A robot's parallelogram link has a main bar and this second bar, which keeps the far end upright and must carry half of the tilting moment, 8 N m at each pivot, with as little give as possible. Its two pivots are 150 mm apart; on each, a pair of 12 x 21 x 5 mm angular contact bearings is clamped on a 12 mm journal 25.9 mm long, with a spacer between the inner rings that is ground to suit. From the line between the pivots, an actuator on the inner side comes as near as 10 mm, though never within 14.4 mm of a pivot's centre, and the link's cover leaves 14 mm on the outer side and 30 mm across the width. Two per robot make 60 a year.

Half the tilt goes through this bar, so its bearings need a wide stance. The bar is 26 mm thick and has a bearing flush in each face, which puts their centres 21 mm apart: 8,000 / 21 = 380 N on each.

Each eye is 26 mm across. The 21 mm seats are reamed 5 mm deep from both sides, and the 18.6 mm bore between them leaves shoulders for the outer rings, 16 mm apart.

The shank is 16 mm wide and set off to the outer side, from 3 mm inside the pivot line to 13 mm outside. That leaves 7 mm to the actuator and 1 mm to the cover. The actuator comes nearest at an eye, which it passes at 14.4 - 13 = 1.4 mm when it is fully drawn in. Bent across its thickness it sees only 8,000 / (16 × 26²/6) = 4.4 MPa.

It is milled from 6061, with 6 mm fillets where shank and eyes meet.

The part in OpenSCAD (millimetres):

```openscad
// Tie bar.

$fn = 96;

B71801 = [12, 21, 5];
RING_TIGHT = 0.01;  // seat of a bearing, ISO 286 N7
LEAD_IN = 0.3;
SIDES = [-1, 1];
LINK_L = 150;
EYE_R = 13;
BAR_HALF = 13;
BAR_BACK = 3;
BAR_BORE = 18.6;
FILLET_R = 6;
eps = 0.01;

// Cuts down from z = 0.
module drill(d, depth) {
    translate([0, 0, -depth])
        cylinder(d = d, h = depth + eps);
}

// A bearing's seat with its lead-in.
module ream(d, depth) {
    drill(d, depth);
    translate([0, 0, -2 * LEAD_IN])
        cylinder(r1 = d / 2 - LEAD_IN, r2 = d / 2 + LEAD_IN + eps, h = 2 * LEAD_IN + eps);
}

module eyes_and_shank() {
    offset(r = -FILLET_R) offset(delta = FILLET_R)
        union() {
            translate([0, -BAR_BACK])
                square([LINK_L, BAR_BACK + EYE_R]);
            for (x = [0, LINK_L])
                translate([x, 0])
                    circle(r = EYE_R);
        }
}

module bearing_seats() {
    for (x = [0, LINK_L])
        translate([x, 0, 0]) {
            cylinder(d = BAR_BORE, h = 2 * BAR_HALF + 2 * eps, center = true);
            for (s = SIDES)
                translate([0, 0, s * BAR_HALF])
                    rotate([s > 0 ? 0 : 180, 0, 0])
                        ream(B71801[1] - RING_TIGHT, B71801[2]);
        }
}

difference() {
    linear_extrude(height = 2 * BAR_HALF, center = true)
        eyes_and_shank();
    bearing_seats();
}
```
